The load deck of a warehouse robot carries 500 kg, at worst all on one 515 mm square carton. The empty robot has a mass limit, so weight counts.

Datum: the deck's middle, x across, y lengthwise. It lies on four steel rails, 25 mm wide, at x = ±100 and ±370, with M8 threads at y = ±160 and ±470. Round it runs an edge profile whose web stands 14 mm inside the body's outline (840 x 1,390 mm, ends bowed, with a 400 mm nose radius, flanks at 15° and 135 mm corner radii); M5 screws come up through it, 23 mm inside the outline, at y = ±150 and ±450 along the sides and x = ±120 and ±300 along the ends. Customers' modules, and the eyes that lift the 267 kg robot, need eight M10 threads at (±200, ±250) and (±60, ±450), and two 10 mm dowels at (0, ±450). Electronics trays of 240 x 196 mm lie below at (±235, ±398) and must lift out without removing the deck. A mat covers the top, so nothing may stand proud.

I use 10 mm 6061-T6, a third of the weight of steel. Bending doesn't set the thickness: with 500 kg on one carton, a strip between rails 270 mm apart sees about 0.0185 x 270²/8 / (10²/6) = 10 MPa. The M10 module threads do, as they need at least their own diameter in aluminium, and so do the 5 mm deep heads of the M8 screws. Lifting bends the plate more than the carton does, but not too much: if only two eyes take the 267 kg, each pulls with 1,310 N, and a strip 100 mm wide from an eye to the nearest rail screw, 135 mm away, sees 1,310 x 135 / (100 x 10²/6) = 106 MPa, under half the alloy's yield strength of 240 MPa.

The outline is laser cut, 0.5 mm clear of the edge profile. Four openings of 245 x 206 mm let the trays lift straight out, once the leads that cross over them are disconnected and drawn aside, and the parts that overhang them are taken off: the emergency stop's contact block beside each tray (by 8 mm) and the aerials at the front (by 10 mm). Each emergency stop must be tested when its block is back on, as a loose block leaves the button dead. Each has a wider part, 304 x 100 mm, that bares the rails on both sides, so a lid can rest on them. This leaves a strip only 18.5 mm wide along the deck's edge, 100 mm long, which the edge profile stiffens.

Sixteen countersunk M8 holes keep the top flat. Threads and dowel holes are drilled in a jig, and the dowel holes are reamed to H7.

CAD program (build123d, mm):

```python
"""Deck plate."""

from math import copysign, cos, radians, tan
from build123d import *

HALF_W = 420
HALF_L = 695
SEAM_Y, SEAM_GAP = 485, 0.5  # where the sides meet the bowed ends
NOSE_R, FLANK, CORNER_R = 400, 15, 135
APEX = HALF_L - SEAM_Y + NOSE_R * (1 / cos(radians(FLANK)) - 1)  # where the flanks cross, from the seam
DECK_T = 10
MODULE_MOUNTS = [(side * x, end * y) for x, y in ((200, 250), (60, 450)) for side in (-1, 1) for end in (-1, 1)]  # M10, for top modules and lifting eyes
MODULE_DOWELS = [(0, -450), (0, 450)]  # 10 H7
HATCH = (245, 206)
HATCH_EARS = (304, 100)
WEB_IN = 14
RIM_SCREW_IN = 23
RIM_SCREW_Y = (-450, -150, 150, 450)
RIM_SCREW_X = (-300, -120, 120, 300)
BAY_X, BULKHEAD_Y, END_Y = 100, 292, 504  # middle planes of the frame's walls, under the inner rails and at both ends of each tray
CORNER_Y = (BULKHEAD_Y + END_Y) / 2
RAIL_X = (BAY_X, 370)
DECK_SCREW_Y = (-470, -160, 160, 470)
TRAY_X = 235


def grid(across, along):
    """The corners of a rectangular hole pattern."""
    return [(x * across / 2, y * along / 2) for x in (-1, 1) for y in (-1, 1)]


Z = Vector(0, 0, 1)


def outline(corners):
    """A polygon of (x, y) corners; (x, y, radius) is a rounded one."""
    if sum(a[0] * b[1] - a[1] * b[0] for a, b in zip(corners, corners[1:] + corners[:1])) < 0:
        corners = corners[::-1]
    with BuildSketch() as shape:
        Polygon(*[c[:2] for c in corners], align=None)
        for x, y, *radius in corners:
            if radius:
                fillet(shape.vertices().sort_by_distance((x, y, 0))[0], radius[0])
    return shape.sketch


def both_sides(half):
    """Corners, followed by their mirror image about x = 0."""
    return half + [(-x, *rest) for x, *rest in half[::-1] if x]


def beside(path, by):
    """The path that runs parallel on the left."""
    moved = []
    for k, (x, y, *radius) in enumerate(path):
        near = [Vector(c[:2]) for c in path[max(k - 1, 0):k + 2]]
        before, after = (near[1] - near[0]).normalized(), (near[-1] - near[-2]).normalized()
        shift = Z.cross(before + after) * (by / (1 + before.dot(after)))
        moved.append((x + shift.X, y + shift.Y, *[r - copysign(1, before.cross(after).Z) * by for r in radius]))
    return moved


def holes(points, diameter):
    with Locations(*points):
        Circle(diameter / 2, mode=Mode.SUBTRACT)


def countersinks(points, top, screw, sunk=0, plane=Plane.XY):
    """Holes for ISO 10642 screws, whose heads lie flush or sunk."""
    with Locations(plane), Locations(*[(x, y, top) for x, y in points]):
        CounterSinkHole({4: 2.25, 6: 3.3, 8: 4.5}[screw], 1.12 * screw + sunk, counter_sink_angle=90)


def end_corners(inset=0, draft=0, start=SEAM_GAP):
    """The plan of a bowed end from seam to seam; y runs from the seam."""
    lean, fall = tan(radians(draft)), tan(radians(FLANK))
    y = (APEX - HALF_W * fall) / (1 - lean * fall)
    return beside(both_sides([(HALF_W - start * lean, start), (HALF_W - y * lean, y, CORNER_R), (0, APEX, NOSE_R)]), inset)


def plan(inset):
    end = [(x, y + SEAM_Y, r) for x, y, r in end_corners(inset)[1:-1]]
    return outline(end + [(-x, -y, r) for x, y, r in end])


def on_flank(x, inset):
    """The point at x on the straight flank of an end."""
    return x, APEX - abs(x) * tan(radians(FLANK)) - inset / cos(radians(FLANK))


def at_both_ends(xs, inset):
    return [(x, end * (SEAM_Y + on_flank(x, inset)[1])) for end in (-1, 1) for x in xs]


DECK_SCREWS = [(side * x, y) for side in (1, -1) for x in RAIL_X for y in DECK_SCREW_Y]
RIM_SCREWS = [(side * (HALF_W - RIM_SCREW_IN), y) for side in (1, -1) for y in RIM_SCREW_Y] + at_both_ends(RIM_SCREW_X, RIM_SCREW_IN)
HATCHES = grid(2 * TRAY_X, 2 * CORNER_Y)


def hatch_plan(inset):
    """The opening over a tray, or with an inset its lid; the two ears lie over the rails."""
    x, y, ear_x, ear_y = [size / 2 - inset for size in HATCH + HATCH_EARS]
    quarter = [(ear_x, ear_y, 6 - inset), (x, ear_y, 6 + inset), (x, y, 6 - inset)]
    return outline(both_sides([(u, -v, r) for u, v, r in quarter[::-1]] + quarter))


opening = hatch_plan(0)
with BuildPart() as deck:
    with BuildSketch():
        add(plan(WEB_IN + 0.5))
        with Locations(*HATCHES):
            add(opening, mode=Mode.SUBTRACT)
        holes(MODULE_MOUNTS + MODULE_DOWELS, 10)
        holes(RIM_SCREWS, 5)
    extrude(amount=DECK_T)
    countersinks(DECK_SCREWS, DECK_T, 8)

result = deck.part
```
